Carries the upright steering servo of a small delivery cart and limits how far the steering can turn. Datum: the servo's axis, with x along the cart and z = 0 on the ledges' top faces.

- Servo, on top: 60 mm square flange, 50 mm pilot 3 mm high, four M5 threads on a 70 mm circle at 45°. Its shaft points down.
- Two steel ledges, 19 mm wide, underneath: M6 threads at x = ±30, y = ±82.4.
- Channel walls at y = ±92.
- The steering crank on the shaft has an arm 36 mm wide pointing along +x. Its top face is at z = -8.2 and it is 12.7 mm thick. It must meet a firm stop 21° to either side.
- Steering torque up to 45 N m, also against the stops.
- Damp, with road spray below. 150 a year.

Everything here is a hole in a flat plate, so it is laser cut from 4.76 mm S235, tapped and zinc plated. At 90 x 182 mm it leaves 1 mm to each channel wall.

A 50.3 mm hole centres the servo by its pilot, and four 5.5 mm holes take its screws from below. The 6.6 mm holes over the ledges lie 88 mm from the axis, so 45 N m puts only 45 / (4 x 0.088) = 128 N on each screw.

Two M8 threads at x = 33.2, y = ±36.3 hold the stop screws, which reach down beside the crank. At 21° the arm's flank, 18 mm from its middle, touches the screw's 4 mm radius. The contact is 44 mm out along the arm, so full torque presses with about 1,020 N. The plate's thickness gives the screw some four turns of thread, and a nut below locks it.

The part in CadQuery (millimetres):

```python
"""Servo plate."""

from math import cos, radians, sin
import cadquery as cq

PLATE_T = 3.04
LUG_T = 4.76
CLEAR = {3: 3.4, 4: 4.5, 5: 5.5, 6: 6.6, 8: 9, 10: 11}
SIDES = (-1, 1)
BAY_RAIL_W = 19.05
TUNNEL_Y = 95
STEER = 20
SERVO_PLATE_X = 44
SERVO_PCD = 70
SERVO_PILOT = 50
SERVO_LEDGE_Y, SERVO_LEDGE_SCREW = TUNNEL_Y - PLATE_T - BAY_RAIL_W / 2, 30
CRANK_W = 36
CRANK_STOP = (cq.Location((0, 0, 0), (0, 0, 1), STEER + 1) * cq.Location((44, (CRANK_W + 8) / 2, 0))).toTuple()[0]  # the stop screws meet the crank 1 degree beyond its range, while the rest of the linkage has 3 of room at any bump


def ring_of(r, count, start=0, centre=(0, 0)):
    return [(centre[0] + r * cos(radians(start + 360 * k / count)), centre[1] + r * sin(radians(start + 360 * k / count))) for k in range(count)]


def grid_of(size, centre=(0, 0)):
    return [(centre[0] + a * size[0] / 2, centre[1] + b * size[1] / 2) for a in SIDES for b in SIDES]


SERVO_PLATE_SCREWS, CRANK_STOPS = grid_of((2 * SERVO_LEDGE_SCREW, 2 * SERVO_LEDGE_Y)), [(CRANK_STOP[0], s * CRANK_STOP[1]) for s in SIDES]

plate = (
    cq.Workplane("XY")
    .box(2 * SERVO_PLATE_X + 2, 2 * (TUNNEL_Y - PLATE_T - 1), LUG_T, centered=(True, True, False))
    .edges("|Z")
    .fillet(4)
    .faces(">Z")
    .workplane(origin=(0, 0, 0))
    .hole(SERVO_PILOT + 0.3)
)
for spots, d in ((ring_of(SERVO_PCD / 2, 4, 45), CLEAR[5]), (SERVO_PLATE_SCREWS, CLEAR[6]), (CRANK_STOPS, 8)):
    plate = plate.faces(">Z").workplane(origin=(0, 0, 0)).pushPoints(spots).hole(d)

result = plate
```
